This carrier takes one microplate, 127.76 x 85.48 mm and 10 to 44 mm high, set down and picked up from above by a hand or gripper and held square within 2 degrees; it slides on an anodised deck, is wiped with 70% ethanol and is pressed down with up to 60 N by a roller that reaches from 25 to 65 mm above the deck. From the plate's centre, x along its length, it turns on a 6 mm shoulder screw at (-39, -23), whose head, 10 mm across and 4.5 high, starts 10 mm above the deck and must not press on it. It carries a 5 mm guide pin at (39, 23), and a fixed 5 mm peg, 25 mm from the pivot and rising 4 mm above the deck, has to stop its swing after 90 degrees, from the +y side to the -x side. We build 150 a year, and a kerb passes 54 mm from the plate's long centreline.

Acetal slides well on anodised aluminium and stands ethanol, and at 150 a year it is milled from plate.

The plate's seat is 16 mm above the deck, so plate tops come at 26 to 60 mm, within the roller's reach. That thickness also hides the pivot screw's head in a counterbore that ends 7 mm below the seat, with 1 mm free under the head so that the tray always rests on the deck.

Eight locators form a nest of 128.4 x 86.2 mm. The play is 0.64 and 0.72 mm, and with the side locators reaching 60 mm from the centre the plate can turn by only 0.36 / 60, or 0.34 degrees. They are 5 mm high, below the roller's lowest point, and have 2.5 mm lead-ins. Notches in all four sides make room for gripper fingers.

An arc groove underneath, 6 mm wide and deep, runs round the pivot, and its ends meet the peg at both ends of the swing. The guide pin is pressed into a 4.94 mm hole. The seat has a 1.5 mm recess for plate adapters.

CAD program (FreeCAD, mm):

```python
"""Tray."""

import math
import FreeCAD as App
import Part
from FreeCAD import Vector

DECK = 120
PIN_DX = 78
PIN_DY = 46
PIN_D = 5
PEG_R = 25
ARC_W = 6
ARC_D = 6
TRAY_L, TRAY_W, TRAY_T, LOCATOR_H, LEAD_IN, RECESS_D = 140, 97, 16, 5, 2.5, 1.5
NEST_L, NEST_W = 128.4, 86.2  # SBS nest for a plate of 127.76 x 85.48
RAIL_Z = 88.5
ARM_T = 8
CARRIAGE_12 = (27, 45.4, 13, 20, 3.5)
PIVOT_L, PIVOT_FLOAT = 20, 1  # the tray lies on the deck, clear of its pivot screw's head
ARM_TOP = RAIL_Z + CARRIAGE_12[0] / 2 + ARM_T


def outline(*corners):
    """A face from corners (x, y, radius)."""
    points = [Vector(x, y, 0) for x, y, radius in corners]
    arcs = []
    for i, (x, y, radius) in enumerate(corners):
        p = points[i]
        u = (points[i - 1] - p).normalize()
        v = (points[(i + 1) % len(points)] - p).normalize()
        half = u.getAngle(v) / 2
        t = radius / math.tan(half)
        middle = p + (u + v).normalize() * (radius / math.sin(half) - radius)
        arcs.append((p + u * t, middle, p + v * t))
    edges = []
    for i, arc in enumerate(arcs):
        edges.append(Part.LineSegment(arcs[i - 1][2], arc[0]).toShape())
        edges.append(Part.Arc(*arc).toShape())
    return Part.Face(Part.Wire(edges))


def quartered(*corners):
    """An outline from the corners of its first quarter, anticlockwise."""
    half = [*corners, *[(-x, y, r) for x, y, r in reversed(corners) if x]]
    return outline(*half, *[(x, -y, r) for x, y, r in reversed(half) if y])


def bore(place, d, depth):
    return Part.makeCylinder(d / 2, depth, place, Vector(0, 0, -1))


def ray(angle):
    return Vector(math.cos(angle), math.sin(angle), 0)


a, b, top, inset = TRAY_L / 2, TRAY_W / 2, TRAY_T + LOCATOR_H, (ARC_W - PIN_D) / 2 / PEG_R
profile = quartered((a - 4.5, 10, 4.5), (a, 15, 3), (a, b, 10), (25, b, 8), (0, b - 15, 6))  # notches for a gripper
tray = profile.extrude(Vector(0, 0, top))

locators = []
for sx in (-1, 1):
    for sy in (-1, 1):
        x, y = sx * 50, sy * (NEST_W + 10) / 2
        locators.append(Part.makeBox(20, 10, LOCATOR_H, Vector(x - 10, y - 5, TRAY_T)))
        x, y = sx * (NEST_L + 10) / 2, sy * 26
        locators.append(Part.makeBox(10, 16, LOCATOR_H, Vector(x - 5, y - 8, TRAY_T)))
tray = tray.cut(Part.makeBox(TRAY_L, TRAY_W, LOCATOR_H, Vector(-a, -b, TRAY_T)).cut(locators))

inner = [
    e for e in tray.Edges
    if abs(e.CenterOfMass.z - top) < 0.01
    and (abs(abs(e.CenterOfMass.x) - NEST_L / 2) < 0.01 or abs(abs(e.CenterOfMass.y) - NEST_W / 2) < 0.01)
]
tray = tray.makeChamfer(LEAD_IN, inner)

seat = quartered((30, 0, 3), (59.5, 19, 4), (59.5, 37, 4), (27, 37, 8), (0, 23, 10))  # seat of the plate adapters
tray = tray.cut(seat.translated(Vector(0, 0, TRAY_T - RECESS_D)).extrude(Vector(0, 0, RECESS_D)))

pivot, pin = Vector(-PIN_DX / 2, -PIN_DY / 2, TRAY_T), Vector(PIN_DX / 2, PIN_DY / 2, TRAY_T)
tray = tray.cut(bore(pivot, 6.05, TRAY_T))
tray = tray.cut(bore(pivot, 10.5, DECK + TRAY_T + PIVOT_FLOAT - ARM_TOP - PIVOT_L))
tray = tray.cut(bore(pin, PIN_D - 0.06, TRAY_T))
for x in (-25, 25):
    tray = tray.cut(bore(Vector(x, 0, TRAY_T), 2, TRAY_T))

center = Vector(-PIN_DX / 2, -PIN_DY / 2, 0)
start, middle, end = math.pi / 2 + inset, math.pi * 3 / 4, math.pi - inset
r_in, r_out = PEG_R - ARC_W / 2, PEG_R + ARC_W / 2
start_tip = center + ray(start) * PEG_R + ray(start - math.pi / 2) * (ARC_W / 2)
end_tip = center + ray(end) * PEG_R + ray(end + math.pi / 2) * (ARC_W / 2)
out_start, out_end = center + ray(start) * r_out, center + ray(end) * r_out
in_start, in_end = center + ray(start) * r_in, center + ray(end) * r_in
slot = Part.Wire([
    Part.Arc(out_start, center + ray(middle) * r_out, out_end).toShape(),
    Part.Arc(out_end, end_tip, in_end).toShape(),
    Part.Arc(in_end, center + ray(middle) * r_in, in_start).toShape(),
    Part.Arc(in_start, start_tip, out_start).toShape(),
])  # its ends meet the peg
tray = tray.cut(Part.Face(slot).extrude(Vector(0, 0, ARC_D)))

result = tray
Part.show(result)
```
